An optical encoder needs a rotating core that joins its code disc to a motor shaft. The shaft's tail is 7.98 mm across and 9.4 mm long, with an M3 thread in its end face, which is the datum. Two bearings of 12 mm bore are bonded on the core, side by side from 7.8 mm ahead of the datum to 2.2 mm behind it. A glass disc with a 13 mm bore, 1 mm thick, must sit true with its front face 3.6 mm behind.

A fixed board lies 6.4 mm behind the datum, with a 12.5 mm opening as the only access. Through it the fitter must turn the core to the right angle and hold it there while he tightens the screw. It runs at 5000 rpm near 100 °C, and 10,000 are made a year.

Bearing journal and shaft bore must run true to each other, so both are turned in one chucking, from 303 stainless, which machines well and does not rust.

The 8 mm H7 bore is blind and its floor rests on the shaft's end, which fixes the hub lengthwise. An M3 cap screw clamps through that 2.6 mm floor, its head sunk in a 6 mm counterbore so that it stays below the board.

The journal is 11.98 mm, leaving 0.02 mm for the bond and 2 mm of wall round the shaft. A 14.6 mm shoulder stops the bearings' inner rings only. Behind it a 20 mm flange carries the glass disc, centred on a 12.94 mm pilot. Two 1.5 mm holes at 4.6 mm radius lie inside the board's opening. A hollow pin key holds the hub by them while the screw is driven through the key.

The part in CadQuery (millimetres):

```python
"""Encoder hub. z points backward, and the shaft's end face, the datum, lies at z = 8.8. For phasing, a hollow pin key turns and holds the hub by two holes while the centre screw is tightened through the key."""

import cadquery as cq

LEAD_IN = 0.5
COVER_HOLE = 3.4
TAIL_D = 8
TAIL_END = 184
ENCODER_AT = 175.2
ENCODER_BEARING, BOND_PLAY = (12, 21, 5), 0.02  # two 6801, bonded under preload
ENCODER_LIP = 1
ENCODER_HUB_SHOULDER_D, DISC_SEAT, DISC_SEAT_D, ENCODER_HUB_END = 14.6, 12.4, 20, 13.9
CENTRE_SEAT, CENTRE_SEAT_D, PIN_KEY_R, PIN_KEY_HOLE, PIN_KEY_DEPTH = 11.4, 6, 4.6, 1.5, 2
CODE_DISC_BORE = 13

ENCODER_BEARINGS_END = ENCODER_LIP + 2 * ENCODER_BEARING[2]
ENCODER_JOURNAL_D, DISC_PILOT_D = ENCODER_BEARING[0] - BOND_PLAY, CODE_DISC_BORE - 0.06
ENCODER_HUB_FRONT = [(ENCODER_JOURNAL_D / 2 - 0.3, LEAD_IN), (ENCODER_JOURNAL_D / 2, LEAD_IN + 0.3), (ENCODER_JOURNAL_D / 2, ENCODER_BEARINGS_END), (ENCODER_HUB_SHOULDER_D / 2, ENCODER_BEARINGS_END),
                     (ENCODER_HUB_SHOULDER_D / 2, ENCODER_BEARINGS_END + 0.6), (DISC_SEAT_D / 2, ENCODER_BEARINGS_END + 0.6), (DISC_SEAT_D / 2, DISC_SEAT)]
ENCODER_HUB_BACK = [(DISC_PILOT_D / 2 - 0.3, ENCODER_HUB_END), (DISC_PILOT_D / 2, ENCODER_HUB_END - 0.3), (DISC_PILOT_D / 2, DISC_SEAT)]
ENCODER_HUB_BORE = [(TAIL_D / 2 + 0.3, LEAD_IN), (TAIL_D / 2, LEAD_IN + 0.3), (TAIL_D / 2, TAIL_END - ENCODER_AT), (COVER_HOLE / 2, TAIL_END - ENCODER_AT)]

hub = (
    cq.Workplane("XZ")
    .polyline([*ENCODER_HUB_FRONT, *reversed(ENCODER_HUB_BACK), (COVER_HOLE / 2, ENCODER_HUB_END), *reversed(ENCODER_HUB_BORE)])
    .close()
    .revolve(360, (0, 0), (0, 1))
    .faces(">Z")
    .workplane(origin=(0, 0, ENCODER_HUB_END))
    .hole(CENTRE_SEAT_D, ENCODER_HUB_END - CENTRE_SEAT)
    .faces(">Z")
    .workplane(origin=(0, 0, ENCODER_HUB_END))
    .pushPoints([(PIN_KEY_R, 0), (-PIN_KEY_R, 0)])
    .hole(PIN_KEY_HOLE, PIN_KEY_DEPTH)
)

result = hub
```
